- The load surface of a delivery robot: 100 kg in cartons, slid on and off.
- Datum: middle of the robot; nose toward -x. All in mm.
- Lies on a steel plate 656 x 384, which has an opening 300 wide from x = -260 to -160. The body's covers, 680 x 440 with R50 corners, have an inner ledge 0.5 below its underside, which mustn't carry load.
- Countersunk M4 screws at (-321, ±61), (-297, ±61), (-312, ±105), and at x = -146, 0, 146, 235 with y = ±180.
- A mast post, 30 x 100, passes through at x = -312.8.
- A service door, 430 x 316 with R25 corners, lies flush in it, centred at x = 90. A 3 mm sponge cord seals the seam.
- A 12 mm high rim is welded on along its edge, from x = -290 round the tail.
- The whole robot must stay light.
- 200 a year.

The steel plate underneath carries most of the load, so the deck has to be flat, hard-wearing and light, and to bridge one opening of 100 mm. Even 1,000 N spread over that gives only 28 N/mm² in 3 mm sheet (1,000 N x 100 mm / 8 on 450 mm³). I take 5052-H32 sheet, which welds to its rim and weighs about 1.2 kg; steel of the same gauge would weigh about 3.4 kg. The gauge is 3 mm because an M4 countersunk head is 2.5 mm deep and must not stand proud under sliding cartons.

The outline is 670 x 430, 5 mm inside the covers' outer faces all round, with R45 corners that follow theirs.

The door opening is 2 mm larger than the door on every side. That squeezes the 3 mm cord by a third. The post's window leaves 1.5 mm a side.

It is laser cut, then the open upper edges are broken by 0.3 mm, since hands and cartons meet them. The 14 holes are countersunk to 9 mm. Powder coat follows once the rim is on.

CAD program (build123d, mm):

```python
"""Deck. x and y run from the middle of the robot, z from the floor; the underside is at z = 320."""

import math
from collections import Counter
from build123d import *

END, SIDE, CORNER_R = 340, 220, 50  # half length, half width, corner radius
SKIN = 1.2  # sheet gauge
EDGE_BREAK = 0.3  # on cut edges that a hand meets
TOP_Z = 320
DECK_T = 3
DECK_INSET = 5
DECK_Z = TOP_Z + DECK_T
DECK_SCREWS = [(x, s * y) for x, y in ((-321, 61), (-297, 61), (-312, 105), (-146, 180), (0, 180), (146, 180), (235, 180)) for s in (-1, 1)]
DOOR_X, DOOR_Y, DOOR_R = (-125, 305), 158, 25  # service door over battery, switchgear and board
DOOR_GAP = 2
MAST_BACK = -292
POST = (30, 100)
POST_WALL = 3
DOUBLER_T = 4
RIVET_NUT_HEAD = 0.6
POST_BACK = MAST_BACK - SKIN - DOUBLER_T - RIVET_NUT_HEAD
POST_X = POST_BACK - POST[0] / 2
SINK_D, SINK_HOLE = 9, 4.8  # ISO 10642 M4


def windows(plane, points, size, radius, reach=10):
    with BuildSketch(plane) as outline:
        with Locations(*points):
            RectangleRounded(size[0], size[1], radius)
    extrude(outline.sketch, amount=reach, both=True, mode=Mode.SUBTRACT)


def plan(z, inset, wall=None, x=(-END, END), y=(-SIDE, SIDE)):
    """The body's outline moved in by inset, or a band of it, within limits."""
    with BuildSketch(Plane.XY.offset(z)) as outline:
        RectangleRounded(2 * (END - inset), 2 * (SIDE - inset), CORNER_R - inset)
        if wall:
            RectangleRounded(2 * (END - inset - wall), 2 * (SIDE - inset - wall), CORNER_R - inset - wall, mode=Mode.SUBTRACT)
        with Locations((sum(x) / 2, sum(y) / 2)):
            Rectangle(abs(x[1] - x[0]), abs(y[1] - y[0]), mode=Mode.INTERSECT)
    return outline.sketch


def break_edges(sheet, t, size, where=lambda face, at: True, open_hole=0):
    """Chamfers a sheet's sides along its outline, its cut-outs and the holes of one diameter that stay open. A size of 0 leaves it as cut."""
    sides = sheet.faces().filter_by(lambda face: 2 * face.area > t * sum(e.length for e in face.edges()))
    borders = [(face, e) for face in sides for e in face.edges() if not e.is_closed or math.isclose(2 * e.radius, open_hole)]
    shared = Counter(e for _, e in borders)
    if size:
        chamfer([e for face, e in borders if shared[e] == 1 and where(face, e @ 0.5)], size)


def outside(face, at):
    return face.normal_at().dot(at) > 0


def door_outline(gap):
    with BuildSketch(Plane.XY.offset(TOP_Z)) as outline:
        with Locations((sum(DOOR_X) / 2, 0)):
            RectangleRounded(DOOR_X[1] - DOOR_X[0] + 2 * gap, 2 * (DOOR_Y + gap), DOOR_R + gap)
    return outline.sketch


def sink(points):
    with Locations(*[(x, y, DECK_Z) for x, y in points]):
        CounterSinkHole(SINK_HOLE / 2, SINK_D / 2, counter_sink_angle=90)


edge = EDGE_BREAK

with BuildPart() as deck:
    extrude(plan(TOP_Z, DECK_INSET), amount=DECK_T)
    windows(Plane.XY.offset(TOP_Z), [(POST_X, 0)], (POST[0] + 3, POST[1] + 3), 2 * POST_WALL)
    extrude(door_outline(DOOR_GAP), amount=DECK_T, mode=Mode.SUBTRACT)
    break_edges(deck, DECK_T, edge, outside)
    sink(DECK_SCREWS)

result = deck.part
```
